Two pneumatic rods hang 97 mm either side of a valve's middle, and this bar joins them to a cam fork between them. Take the rods' end faces as datum: each is 20 mm in diameter with an M10 thread. The fork's base, 109 x 62 mm overall, lies 8 mm lower and has four M6 threads at 24 mm each way from the middle.

Each rod pulls up with 810 N or pushes down with 960 N. The bar travels 85 mm between side walls 226 mm apart and covers 72 mm apart, and at the bottom a fixed block lies 22 mm below the datum. A cable clip on the right wall, 69 to 79 mm above the datum, reaches to 18.3 mm in front of the middle.

Sprung 10 mm pins reach 5 mm out of the walls: the right one, 11 mm behind the middle, locks above the bar, and the left one, 13 mm in front, below it. Air draws them back to free the bar, but the bar must be able to push them back on its way in without it. Room air, 150 °C bakes, 400 a year.

The bar is 20 mm high, which leaves 2 mm over the fixed block. A channel 8 mm deep and 113 mm wide takes the fork's base, so rods and fork each seat on a milled face. The middle is 66 mm wide to carry the fork, and the arms narrow to 34 mm to save moving weight and to pass the cable clip, by 1.3 mm.

All screws enter from below with sunk heads. A fully tightened M10 pulls about 27 kN onto the 106 mm² under its head, or 255 MPa. Long heating at 150 °C leaves 6061-T6 a yield of about 210 MPa and 7075-T6 only about 190 MPa, so under full tightening the heads would sink into either and the joints slacken. The M10 screws are therefore tightened to only 20 N·m and the M6 to 5 N·m. At about 10 kN and 4 kN each, they press with some 95 MPa and still hold over eight times the rods' push. At that pressure 7075-T6 gains nothing, so the bar is 6061-T6, milled from plate and anodised.

At 224 mm long, it clears each wall by 1 mm and overlaps each lock pin by 4 mm. The right end is sloped underneath and the left end on top, 30° from upright and 4.5 mm deep. These slopes push the pins back as the bar arrives. The opposite edges stay square, so the pins hold on flat faces.

The model, in FreeCAD:

```python
"""Crossbar, of 6061-T6. Its underside is z = 0, so the rods' end faces lie at z = 20; y runs to the back. BAR_Z and FORK_Z count from the valve's underside."""

import math

import FreeCAD as App
import Part
from FreeCAD import Vector

GUIDE_X = 40
GUIDE_T = 15
FORK_Z = 38
FORK_SCREWS = [(s * 24, t * 24) for s in (-1, 1) for t in (-1, 1)]
RAIL_X = GUIDE_X + GUIDE_T - 0.5
BAR_Z, BAR_H, BAR_L, BAR_ARM_W, BAR_HUB_L, BAR_HUB_W, BAR_R = 26, 20, 224, 34, 136, 66, 9
BAR_CHANNEL, BAR_RAMP, RAMP_ANGLE = 2 * RAIL_X + 4, 4.5, 30  # the ramps push the lock pins back if no air does
CYL_X = 97
CLEAR = {3: 3.4, 5: 5.5, 6: 6.6, 8: 9, 10: 11}
SINK = {5: (10, 5.5), 6: (11, 7), 8: (15, 9), 10: (18, 11)}


def drill(x, y, d, depth):
    return Part.makeCylinder(d / 2, depth, Vector(x, y, 0))


def counterbore(x, y, d, through):
    return drill(x, y, CLEAR[d], through).fuse(drill(x, y, *SINK[d]))


def rounded_outline(points):
    """A polygon from x, y and the radius of each corner."""
    corners = [Vector(x, y, 0) for x, y, _ in points]
    arcs = []
    for i, (_, _, r) in enumerate(points):
        p = corners[i]
        u = (corners[i - 1] - p).normalize()
        v = (corners[(i + 1) % len(corners)] - p).normalize()
        half = u.getAngle(v) / 2
        setback = r / math.tan(half)
        middle = p + (u + v).normalize() * (r / math.sin(half) - r)
        arcs.append((p + u * setback, middle, p + v * setback))
    edges = []
    for i, arc in enumerate(arcs):
        edges.append(Part.LineSegment(arcs[i - 1][2], arc[0]).toShape())
        edges.append(Part.Arc(*arc).toShape())
    return Part.Face(Part.Wire(edges))


def both_sides(half):
    return half + [(-x, *rest) for x, *rest in reversed(half)]


def crossbar_outline():
    quarter = [(BAR_L / 2, BAR_ARM_W / 2, 2), (BAR_HUB_L / 2, BAR_ARM_W / 2, BAR_R), (BAR_HUB_L / 2, BAR_HUB_W / 2, 5)]
    return rounded_outline(both_sides([(x, -y, r) for x, y, r in reversed(quarter)] + quarter))


def ramp(x, z, angle):
    box = Part.makeBox(BAR_H, BAR_HUB_W, BAR_H, Vector(-BAR_H / 2, -BAR_HUB_W / 2, 0))
    box.Placement = App.Placement(Vector(x, 0, z), App.Rotation(Vector(0, 1, 0), angle))
    return box


bar = crossbar_outline().extrude(Vector(0, 0, BAR_H))
bar = bar.cut(Part.makeBox(BAR_CHANNEL, BAR_HUB_W, BAR_H, Vector(-BAR_CHANNEL / 2, -BAR_HUB_W / 2, FORK_Z - BAR_Z)))
bar = bar.cut(ramp(BAR_L / 2 - BAR_RAMP, 0, 90 + RAMP_ANGLE))
bar = bar.cut(ramp(BAR_RAMP - BAR_L / 2, BAR_H, RAMP_ANGLE - 90))
for x in (-CYL_X, CYL_X):
    bar = bar.cut(counterbore(x, 0, 10, BAR_H))  # tighten to only 20 N m, as the bakes soften the bar
for x, y in FORK_SCREWS:
    bar = bar.cut(counterbore(x, y, 6, BAR_H))  # likewise, to 5 N m

result = bar.removeSplitter()
Part.show(result)
```
